A ribbon dryer has an inner box that gets hot inside an insulated body that stays cool, and this piece is the bottom of that box. From the middle of the cool front sheet's rear face, the box's end walls stand at ±610 mm and can move outward a little; the lower edge of its back wall lies 194.5 mm behind the front sheet, level with the floor. Insulation supports the floor from below, so it carries only its own weight. It may reach 180 °C, where a cut-out trips, and sees solvent vapour. It should throw heat back up at the ribbons. Yearly need: 60.

Heat growth shapes this piece. From 20 to 180 °C a stainless sheet grows 610 × 17×10⁻⁶ × 160 = 1.7 mm from its middle toward each end, while the front sheet stays cool. Welded along its whole front edge, it would buckle.

So the front edge stops 1 mm short of the front sheet, and only a tab 80 mm wide, in the middle, reaches across. Within that tab the growth is about 0.1 mm each way. The gap also leaves little metal for heat to leak through.

The rest is a flat rectangle, 1220 × 193.5 mm, that meets the back wall's edge. With insulation under it, 0.91 mm is thick enough. Bright 304 resists the vapour, needs no coating and reflects the heat. It is cut by laser, with no folds.

The model, in build123d:

```python
"""Oven floor. The origin lies 124.48 behind the front sheet's rear face and 50 below the floor's top; y runs toward the back wall."""

from math import radians, sin, tan
from build123d import *

UP = (0, 0, 1)
RIGHT = (1, 0, 0)
BACK = (0, 1, 0)
LINER_T = 0.91
SHEET = 1.52
DRYER_SIDE = 126
DRYER_FACE = SHEET - DRYER_SIDE
OVEN_HALF = 610
OVEN_SEAM = 70
OVEN_Z0 = 50
LINER_PLAY = 1
LINER_TAB = 80


def across(axis, level):
    """The sketch plane square to an axis. Its coordinates are (y, z) for X, (x, z) for Y and (x, y) for Z."""
    return {"X": Plane.YZ.offset(level), "Y": Plane.XZ.offset(-level), "Z": Plane.XY.offset(level)}[axis]


def outline(corners):
    """A face from corners (u, v), or (u, v, radius) where the corner is rounded."""
    points, runs = [Vector(c[0], c[1]) for c in corners], []
    for k, (p, corner) in enumerate(zip(points, corners)):
        if len(corner) < 3 or not corner[2]:
            runs.append([p])
            continue
        a, b = (points[k - 1] - p).normalized(), (points[(k + 1) % len(points)] - p).normalized()
        half, r = radians(a.get_angle(b)) / 2, corner[2]
        runs.append([p + a * (r / tan(half)), p + (a + b).normalized() * (r / sin(half) - r), p + b * (r / tan(half))])
    edges = []
    for run, following in zip(runs, runs[1:] + runs[:1]):
        if len(run) == 3:
            edges.append(Edge.make_three_point_arc(*run))
        if (following[0] - run[-1]).length > 1e-6:
            edges.append(Edge.make_line(run[-1], following[0]))
    return Face(Wire(edges))


def rect(u0, u1, v0, v1, r=0):
    return [(u0, v0, r), (u1, v0, r), (u1, v1, r), (u0, v1, r)]


def pad(axis, a, b, *outlines, mode=Mode.ADD):
    """Sketches the outlines and extrudes them from a to b along the axis."""
    with BuildSketch(across(axis, min(a, b))) as sketch:
        add([outline(corners) for corners in outlines])
    extrude(sketch.sketch, abs(b - a), dir={"X": RIGHT, "Y": BACK, "Z": UP}[axis], mode=mode)


def liner_tab(z):
    pad("Z", z, z + LINER_T, rect(-LINER_TAB / 2, LINER_TAB / 2, DRYER_FACE, DRYER_FACE + LINER_PLAY))


with BuildPart() as p:
    pad("Z", OVEN_Z0 - LINER_T, OVEN_Z0, rect(-OVEN_HALF, OVEN_HALF, DRYER_FACE + LINER_PLAY, OVEN_SEAM))
    liner_tab(OVEN_Z0 - LINER_T)

result = p.part
```
